- Job: top and both sides of an earthed RF box, 300 long; it also carries a 0.3 kg fan. 200 a year.
- Datum: x centre, y from the front, z from the mounting face (mm).
- Base and inner wall: 216 wide, top at z 138; the base's ears are 2 thick. M3 threads each side at z 11, y 35 to 235 every 50; at y 219 and 289, z 45 and 115. On top at (-40, 277), (-15, 277), (35, 219), (81, 218), (-11, 206), (15, 206).
- Fan on top: centre (-34, 110), bore 115, M4 on 104.8 square. Its socket, 13 x 9, rises at (2, 196).
- Left side: a live strap, 16 high, passes at y 168 to 170, z 107; its screw at y 180 is reached from outside. Keep 5 of air.
- An 8 mm pushrod passes at y 244, z 127.
- Left foot: earth tab, 28 wide and 16 high, at y 110.
- A side housing is held by five M3 screws, in nuts clinched into this part at (y, z) (206, 94), (206, 129), (244, 94), (135, 82) and (135, 129).
- A door frame, 2 thick, is welded inside the front end, flush with it.

A plain U of 2 mm 5052 sheet covers three sides with two bends. The bends run the full length, so there are no corner reliefs to leak RF. It is 220 mm wide, and its sides end at z 2, on top of the ears.

- The side holes for the base's and inner wall's M3 screws are 4 mm, because their position adds up the errors of several bends.
- The top screws at the rear and inner walls are countersunk, apart from two plain holes of 4 mm near the fan's socket. Two more countersunk holes are spare.
- The vent is 114 mm, just inside the fan's bore. Four 4 mm holes take clinch studs, so the fan comes off from outside.
- A 44 mm window passes the live strap. The strap's corner lies 10.6 mm from the window's centre, which leaves 11 mm of air, and a key reaches the screw.
- A notch 31 mm wide and 15 mm high lets the cover lift past the earth tab.
- Both ends are rounded to 1.5 mm for the hands.

The model, in OpenSCAD:

```openscad
// Cover.

$fn = 96;

WIDTH = 220;
LENGTH = 300;
HEIGHT = 140;
SHEET = 2;
BEND = 2 * SHEET;  // outside radius
GAP = 0.5;  // between flanges that meet at a corner
END_RADIUS = 1.5;  // both ends of the cover are rounded, the front one after welding
SIDE = WIDTH / 2;
INNER_X = SIDE - SHEET;
INNER_Z = HEIGHT - SHEET;
FLANGE_HOLE = 11;
M3_CLEAR = 3.4;
SINK = 6.3;
CLINCH_SHANK = 4.2;  // M3
STUD = 4;  // self-clinching studs
PARTITION_Y = 230;  // its rear face
SEAM_Y = PARTITION_Y - FLANGE_HOLE;
REAR_SEAM_Y = 277;
BASE_SEAM = [for (y = [35:50:235]) [y, FLANGE_HOLE]];  // [y, z]
SEAM_HEIGHTS = [45, 115];
PARTITION_SEAM = [for (z = SEAM_HEIGHTS) [SEAM_Y, z]];
REAR_SEAM = [for (z = SEAM_HEIGHTS) [LENGTH - FLANGE_HOLE, z]];
SIDE_SEAMS = concat(BASE_SEAM, PARTITION_SEAM, REAR_SEAM);
SEAM_HOLE = 4;  // oversize: the cover's screws cross three bends
REAR_TOP = [[-40, REAR_SEAM_Y], [-15, REAR_SEAM_Y]];
PARTITION_TOP = [35, SEAM_Y];
BAR_AT = [81, SEAM_Y - 1];  // this screw also holds a bar that lies on the cover
SPARE_HOLES = [[77, 201], [-7, 45]];
TAB_Y = 110;
TAB_ROOT = 28;
TAB_HIGH = 16;
FAN_PITCH = 104.8;
TOP_FAN = [-34, 110];
VENT = 114;
STRAP_Y = 168;
FAN_FILTER = [2, 196];  // under the cover
FAN_WAYS = 3;
FILTER_PIN = 4;
FAN_SOCKET = [13, 9];
FILTER_PITCH = FAN_WAYS * FILTER_PIN + 14;
OUTPUT = [-143, 107];
POD_SCREWS = [[206, 94], [206, 129], [244, 94]];
WINDOW = 44;
WINDOW_AT = [STRAP_Y + 7, OUTPUT[1]];
BUSH_Y = 150;
RETURN_SCREWS = [for (z = [82, 129]) [BUSH_Y - 15, z]];
STRIKER = 8;
STRIKER_AT = [244, 127];
EPS = 0.01;

function square(centre, pitch) =
    [for (t = [-1, 1], s = [-1, 1]) centre + [s, t] * pitch / 2];

FAN_FILTER_SCREWS = [for (s = [-1, 1]) FAN_FILTER + [s * FILTER_PITCH / 2, 0]];
LEDGE_SCREWS = [for (p = FAN_FILTER_SCREWS) p + [0, 10]];

// A plane across x; its coordinates are [y, z].
module at_x(x) {
    translate([x, 0, 0]) rotate([90, 0, 90]) children();
}

module at_z(z) {
    translate([0, 0, z]) children();
}

module rounded_rectangle(size, r) {
    offset(r = r) square(size - [2 * r, 2 * r], center = true);
}

// Round holes through a sheet that has one face on the plane.
module punches(centres, diameter, reach = SHEET) {
    linear_extrude(2 * (reach + EPS), center = true)
        for (p = centres) translate(p) circle(d = diameter);
}

module countersunk_hole() {
    rotate_extrude()
        polygon([
            [0, -SHEET - EPS],
            [M3_CLEAR / 2, -SHEET - EPS],
            [M3_CLEAR / 2, -(SINK - M3_CLEAR) / 2],
            [SINK / 2 + EPS, EPS],
            [0, EPS]
        ]);
}

// The outside of the cover, with rounded ends; it runs on below the lower edges.
module envelope() {
    hull()
        for (x = [-1, 1] * (SIDE - BEND), y = [END_RADIUS, LENGTH - END_RADIUS], z = [0, HEIGHT - BEND])
            translate([x, y, z]) rotate([90, 0, 0])
                rotate_extrude($fn = 48)
                    translate([BEND - END_RADIUS, 0]) circle(END_RADIUS, $fn = 32);
}

// The space between the sides, and all that is below their lower edges.
module inside() {
    translate([0, LENGTH + 1, 0]) rotate([90, 0, 0])
        linear_extrude(LENGTH + 2) {
            hull() {
                for (s = [-1, 1])
                    translate([s * (INNER_X - SHEET), INNER_Z - SHEET]) circle(SHEET);
                translate([-INNER_X, -3 * SHEET]) square([2 * INNER_X, SHEET]);
            }
            translate([-SIDE - 1, -3 * SHEET]) square([WIDTH + 2, 4 * SHEET]);
        }
}

module cover() {
    difference() {
        envelope();
        inside();

        at_z(HEIGHT) {
            punches([TOP_FAN], VENT, $fn = 192);
            punches(square(TOP_FAN, FAN_PITCH), STUD);
            // the socket for the top fan's lead fills this window
            translate(FAN_FILTER)
                linear_extrude(2 * (SHEET + EPS), center = true)
                    rounded_rectangle(FAN_SOCKET + [3 * GAP, 3 * GAP], 1);
            for (p = concat(REAR_TOP, [PARTITION_TOP, BAR_AT], SPARE_HOLES))
                translate(p) countersunk_hole();
        }
        at_x(0) punches(SIDE_SEAMS, SEAM_HOLE, SIDE);
        at_z(HEIGHT) punches(LEDGE_SCREWS, SEAM_HOLE);
        at_x(-SIDE) {
            punches(concat(POD_SCREWS, RETURN_SCREWS), CLINCH_SHANK);
            punches([STRIKER_AT], STRIKER + 1);
            punches([WINDOW_AT], WINDOW);
            // lifts off past the earth tab
            translate([TAB_Y, 0])
                linear_extrude(2 * (SHEET + EPS), center = true)
                    rounded_rectangle([TAB_ROOT + 3, 2 * (TAB_HIGH + 1)], 1);
        }
    }
}

cover();
```
